When a telephone protector fails, it connects a pad on its blade to earth. One part per row of ten cells must pick this up from any blade and carry it to the row's lamp. Sizes in mm; datum at the row's middle in the block's front plane; x right, y back, z up.
- Blades: one every 13.5, x -60.75 to 60.75, 1 thick, centred on z 0. The alarm pad is to be touched at about y 38.5, from above, with at least 0.5 N and after all other contacts.
- The part is clamped between two mouldings at y 18.5, in a groove 1.1 high centred on z 2.1. Left of x -54.6 they leave it 0.38 free in front and behind.
- Behind it, each cell's pocket has its roof at z 4.1, falling to 3.9 at y 38.
- Lamp board: x -69.4 to -71, with a 1.3 hole at y 18.7, z 2.1, for a soldered joint. The row can shift 0.25 in depth against the board.
- Current 2 mA at 48 V DC. Yearly need: 200,000.

Ten springs on one conductor make a comb, so the whole part is stamped from 0.38 mm phosphor bronze in a progressive die and plated for soldering. Bends have an inside radius of 0.8 mm, twice the thickness.

The web is 0.9 mm high and fits the groove. Its left end simply runs on to x -72, through the board. Its diagonal is just under 1 mm, so it enters the 1.3 mm hole. About 8 mm of it lies between the first finger and the board and can flex when the row shifts.

Each finger is 1.05 mm wide. It rises from the web, runs back under the pocket's roof and then slopes down at 22°. The end of the long run bears on the roof, so the sloping part does most of the bending. At rest the finger's lower face hangs about 0.8 mm below the middle plane, and a blade lifts it by about 1.3 mm. I estimate 0.8 N, to be tested. The blade comes from the front and slides under the slope. The tip turns up so that a smooth bend, not a cut edge, rubs on the pad.

The part in FreeCAD (millimetres):

```python
"""Alarm strip. A failed protector joins its finger here to its earth finger, which closes the circuit of the row's lamp"""

import FreeCAD as App
import Part
from FreeCAD import Vector
from math import copysign, cos, radians, sin

PAIRS = 10
PAIR_PITCH = 13.5
CELL_X = [PAIR_PITCH * (k - (PAIRS - 1) / 2) for k in range(PAIRS)]
JOINT_Y = 18.5
STRIP_T, STRIP_R = 0.38, 0.8
MID_R = STRIP_R + STRIP_T / 2


def slope(drop, angle):
    """The straight that, with a bend at each end, steps a leaf aside by drop."""
    return (drop - 2 * MID_R * (1 - cos(radians(angle)))) / sin(radians(angle))


WEB_Z, WEB_H, WEB_X, ALARM_W = 2.1, 0.9, (-72, 65), 1.05
ALARM_LEAF = [(0.1, -88.5), (7.3, -23.5), (slope(4.4, 22), 50), (1.5, 0)]  # the end of its long run bears on the pocket's roof


def across(heading):
    """Unit vector to the left of a heading in the YZ plane."""
    a = radians(heading)
    return Vector(0, -sin(a), cos(a))


def leaf(start, heading, legs):
    """Section of a bent spring strip, about its middle line."""
    point = Vector(0, *start)
    left, right = [], []  # the straights and bends of each side, from root to tip
    for length, turn in legs:
        a = radians(heading)
        side = across(heading) * (STRIP_T / 2)
        end = point + Vector(0, cos(a), sin(a)) * length
        left.append(Part.LineSegment(point + side, end + side))
        right.append(Part.LineSegment(end - side, point - side))
        if turn:
            r = copysign(MID_R, turn)
            centre = end + across(heading) * r
            normals = [across(heading + turn * f) for f in (0, 0.5, 1)]
            left.append(Part.Arc(*[centre + n * (STRIP_T / 2 - r) for n in normals]))
            right.append(Part.Arc(*[centre - n * (STRIP_T / 2 + r) for n in reversed(normals)]))
            point = centre - normals[-1] * r
            heading += turn

    tip = Part.LineSegment(left[-1].EndPoint, right[-1].StartPoint)
    root = Part.LineSegment(right[0].EndPoint, left[0].StartPoint)
    return Part.Face(Part.Wire([c.toShape() for c in left + [tip] + right[::-1] + [root]]))


strip = Part.makeBox(WEB_X[1] - WEB_X[0], STRIP_T, WEB_H, Vector(WEB_X[0], JOINT_Y, WEB_Z - WEB_H / 2))
section = leaf((JOINT_Y + STRIP_T / 2, WEB_Z + WEB_H / 2), 90, ALARM_LEAF)
alarm_leaf = section.translated(Vector(-ALARM_W / 2, 0, 0)).extrude(Vector(ALARM_W, 0, 0))
for x in CELL_X:
    strip = strip.fuse(alarm_leaf.translated(Vector(x, 0, 0)))

result = strip.removeSplitter()
Part.show(result)
```
